Housing that leads coolant through a finned copper plate on a processor; 1,000 a year. Datum: processor lid centre, x across, y along, z up.

- Finned plate, 75 x 114 mm: top at z = 4; fins along y fill 41 x 76 mm to z = 7.
- On the fins: a plate 47 x 15 x 0.8 mm, R5, slotted 40 mm along x. Its gasket, 1.5 mm thick, window 40 x 8.2, needs 0.3 mm squeeze.
- Supply to the slot; return from both fin ends.
- Two G1/4 ports facing up, 35 mm apart or more, for 8 mm studs.
- A frame, opening 61 x 96 mm, rests at z = 7.5 and pushes 2,000 N down at x = ±37.5. The processor face may bow 0.1 mm.
- M3 screws pass at (±33.5, ±7.5/±22.5/±46.5) and (±11.5, ±51).
- Free beyond y = ±54.5 and above z = 26.
- Proof 6 bar. No aluminium or zinc.

This housing must stiffen the finned plate, which alone would bow about 0.15 mm under 2,000 N. Plastic adds little stiffness, so I mill it from 20 mm half-hard copper plate and nickel it. Over the fins it is 7.9 mm thick.

A brim 3.5 mm thick takes the frame and the screws. A boss, 58 x 19.6 mm, rises to z = 23.5 and holds both ports, 38.5 mm apart, threaded 10.9 mm deep.

Underneath, the cavity clears the fins by 0.1 mm. A recess with its floor at z = 9 holds slotted plate and gasket. The feed pocket stops at x = -11, short of the outlet, and the gasket's window takes the water on from there. Galleries across both fin ends join along one side and lead to the outlet.

An O-ring groove, 2.7 x 1.5 mm, runs round the cavity inside all the screws and squeezes a 2 mm cord by 25 %.

CAD program (CadQuery, mm):

```python
"""Flow body."""

import cadquery as cq

TOP = 23.5
PLATE_W, PLATE_L, PLATE_T, PLATE_R = 75, 114, 4, 3
CARRIER_LEDGE = 2.5  # at each end, for the hooks of the LGA 7529 processor carrier
FIN_H = 3
FIN_TOP = PLATE_T + FIN_H
JET_L, JET_W, JET_T, JET_R, JET_PLAY = 47, 15, 0.8, 5, 0.15
GASKET_T, GASKET_SQUEEZE = 1.5, 0.3  # 50 Shore A
JET_SEAT = FIN_TOP + JET_T + GASKET_T - GASKET_SQUEEZE
BOSS_L = 58
BOSS_W = 19.6
BOSS_CLIP = 4
BOSS_R = 3
BOSS_EDGE = 0.4
PORT_X, PORT_MOUTH = 38.5 / 2, 14.2
PORT_D = 13.157
PORT_DRILL = 11.8
PORT_THREAD, PORT_FLOOR = 10.9, TOP - 13  # deep enough for the tap's lead and its chips
LEDGE_X, FEED_W, FEED_X1 = -21.8, 8.2, 21.3
FEED_X0, FEED_TOP = -11, 13.5  # the gasket's window takes the feed on under the outlet's ledge
BODY_W, BODY_L, BODY_R, SHOULDER = 60.4, 95.4, 8, 15
BRIM_L, BRIM_TOP = PLATE_L - 2 * CARRIER_LEDGE, PLATE_T + 3.5  # the brim is clamped between cold plate and frame
ROOM_W, ROOM_L, ROOM_R, ROOM_TOP = 50, 85, 6, FIN_TOP + 0.1
GALLERY_X, GALLERY_Y, GALLERY_R, GALLERY_TOP = 22, 36, 3.2, 12.5
LAND = 1.2
GROOVE_W = 2.7
GROOVE_DEEP = 1.5
M3_CLEAR = 3.4
SIDE_SCREW_X, SIDE_SCREW_YS = 33.5, (7.5, 22.5, 46.5)  # the outer two flank a bolt that pulls the frame down, at y = 34.25
END_SCREW = (11.5, 51)
QUARTERS = [(1, 1), (-1, 1), (-1, -1), (1, -1)]
PLATE_SCREWS = [(i * x, j * y) for i, j in QUARTERS for x, y in (*[(SIDE_SCREW_X, y) for y in SIDE_SCREW_YS], END_SCREW)]


def rounded(width, length, radius, bottom, top, grown=0):
    """A block with rounded corners, its outline grown by an offset."""
    return (
        cq.Workplane("XY", origin=(0, 0, bottom))
        .rect(width + 2 * grown, length + 2 * grown)
        .extrude(top - bottom)
        .edges("|Z")
        .fillet(radius + grown)
    )


def boss():
    return (
        cq.Workplane("XY", origin=(0, 0, PLATE_T))
        .rect(BOSS_L, BOSS_W)
        .extrude(TOP - PLATE_T)
        .edges("|Z")
        .chamfer(BOSS_CLIP)
        .edges("|Z")
        .fillet(BOSS_R)
        .faces(">Z")
        .chamfer(BOSS_EDGE)
    )


def gallery():
    """The return: across both ends of the fins, and along their left side to the outlet."""
    half = [(LEDGE_X, GALLERY_Y), (GALLERY_X, GALLERY_Y), (GALLERY_X, ROOM_L / 2), (-ROOM_W / 2, ROOM_L / 2)]
    return (
        cq.Workplane("XY")
        .polyline(half + [(x, -y) for x, y in reversed(half)])
        .close()
        .extrude(GALLERY_TOP)
        .edges("|Z")
        .edges("<<X[1]")
        .fillet(1)
        .edges("|Z")
        .edges(">X")
        .fillet(GALLERY_R)
        .edges("|Z")
        .edges("<X")
        .fillet(ROOM_R)
    )


def feed():
    return (
        cq.Workplane("XY")
        .center((FEED_X0 + FEED_X1) / 2, 0)
        .slot2D(FEED_X1 - FEED_X0, FEED_W)
        .extrude(FEED_TOP)
    )


body = (
    rounded(PLATE_W, BRIM_L, PLATE_R, PLATE_T, BRIM_TOP)
    .union(rounded(BODY_W, BODY_L, BODY_R, PLATE_T, SHOULDER))
    .union(boss())
)

# From below: room for the fins, return gallery, seat of jet plate and gasket, feed
body = (
    body.cut(rounded(ROOM_W, ROOM_L, ROOM_R, 0, ROOM_TOP))
    .cut(gallery())
    .cut(rounded(JET_L, JET_W, JET_R, 0, JET_SEAT, grown=JET_PLAY))
    .cut(feed())
)

groove = rounded(ROOM_W, ROOM_L, ROOM_R, PLATE_T, PLATE_T + GROOVE_DEEP, grown=LAND + GROOVE_W).cut(
    rounded(ROOM_W, ROOM_L, ROOM_R, PLATE_T, PLATE_T + GROOVE_DEEP, grown=LAND)
)
body = body.cut(groove)

ports = [(PORT_X, 0), (-PORT_X, 0)]
result = (
    body.copyWorkplane(cq.Workplane("XY", origin=(0, 0, TOP)))
    .pushPoints(ports)
    .cskHole(PORT_D, PORT_MOUTH, 90, depth=PORT_THREAD)
    .pushPoints(ports)
    .hole(PORT_DRILL, TOP - PORT_FLOOR)
    .pushPoints(PLATE_SCREWS)
    .hole(M3_CLEAR)
)
```
